Design the carrier that holds a UV filter glass in the deck of a light box. The glass is 260 x 210 x 4 mm, weighs 0.56 kg and lies on a soft bed 4 mm thick; its top must be flush with the top of the deck, which is our datum. The deck is 1 mm stainless sheet with a 263 x 213 mm opening, and the carrier joins its underside. UV needs a clear window of 250 x 200 mm, and reflectors below reach up to 10 mm under the datum. A user's hand may press with 50 N anywhere on the glass, even at its edge. Silicone will fill the joint round the glass, and spilt buffer may reach it. We need 500 a year.

The glass and its bed take 8 mm, so the supporting face must lie 8 mm below the deck's top. A tray of 1 mm stainless 304 does this: its floor ends 9 mm down, 1 mm above the reflectors. It is laser cut and bent, and matches the deck for spot welding.

The walls stand 263 x 213 mm apart inside, in line with the deck's opening. Flanges 12 mm wide turn outward under the deck and give room for the welds.

The 250 x 200 mm window leaves 5 mm of floor under each edge of the glass. If 50 N falls on 60 mm of one edge, 4 mm from the wall, bending is 50 x 4/(60 x 1²/6) = 20 MPa, which is low for this steel. The corners are left open so that all four sides can be bent.

The part in build123d (millimetres):

```python
"""Glass ledge. z = 0 is the underside of its floor, 9 mm below the deck's top."""

from itertools import pairwise
from build123d import *

T = 1.5
THIN = 1
SHELL_Z = 65
RAIL_H = 28
SILL_Z = SHELL_Z + RAIL_H
SEAL_T = 6
DECK_SQUEEZE = 2
BASE_TOP = SILL_Z - SEAL_T + DECK_SQUEEZE
GLASS_SIZE = (260, 210)
GLASS_T = 4
GLASS_LAP, GLASS_JOINT, TAPE_T, LEDGE_FLANGE = 5, 1.5, 4, 12
WINDOW, REBATE = ([s + 2 * w for s in GLASS_SIZE] for w in (-GLASS_LAP, GLASS_JOINT))
LEDGE_Z = BASE_TOP - GLASS_T - TAPE_T - THIN
Z = Vector(0, 0, 1)


def folded(corners, width, plane, t=T):
    """A strip of sheet that is bent at each corner; its metal lies to the left of them."""
    face = [Vector(c) for c in corners]
    lefts = [Z.cross(b - a).normalized() for a, b in pairwise(face)]
    back = [p + (m + n) * t / (1 + m.dot(n)) for p, m, n in zip(face, lefts[:1] + lefts, lefts + lefts[-1:])]
    radii = [2 * t if m.cross(n).Z > 0 else t for m, n in pairwise(lefts)]
    with BuildPart() as strip:
        with BuildSketch(plane):
            Polygon(*face, *back[::-1], align=None)
            for a, b, radius in zip(face[1:], back[1:], radii):
                fillet(vertices().sort_by_distance(a)[0], radius)
                fillet(vertices().sort_by_distance(b)[0], 3 * t - radius)
        extrude(amount=width / 2, both=True)
    return strip.part


def channel(span, height):
    return [(-span / 2, height), (-span / 2, 0), (span / 2, 0), (span / 2, height)]


def flat(size, t, radius, window=None):
    """A rounded rectangle of sheet, or a frame of it."""
    with BuildPart() as p:
        with BuildSketch():
            RectangleRounded(*size, radius)
            if window:
                RectangleRounded(*window, 2, mode=Mode.SUBTRACT)
        extrude(amount=t)
    return p.part


(length, width), top = [s + 2 * THIN for s in REBATE], BASE_TOP - 2 * THIN - LEDGE_Z
with BuildPart() as p:  # carries the glass flush with the deck
    for span, run, plane in ((length, width, Plane.XZ), (width, length, Plane.YZ)):
        add(folded([(-span / 2 - LEDGE_FLANGE, top), *channel(span, top), (span / 2 + LEDGE_FLANGE, top)], run - 4 * THIN, plane, THIN))
    add(flat(WINDOW, THIN, 2), mode=Mode.SUBTRACT)

result = p.part
```
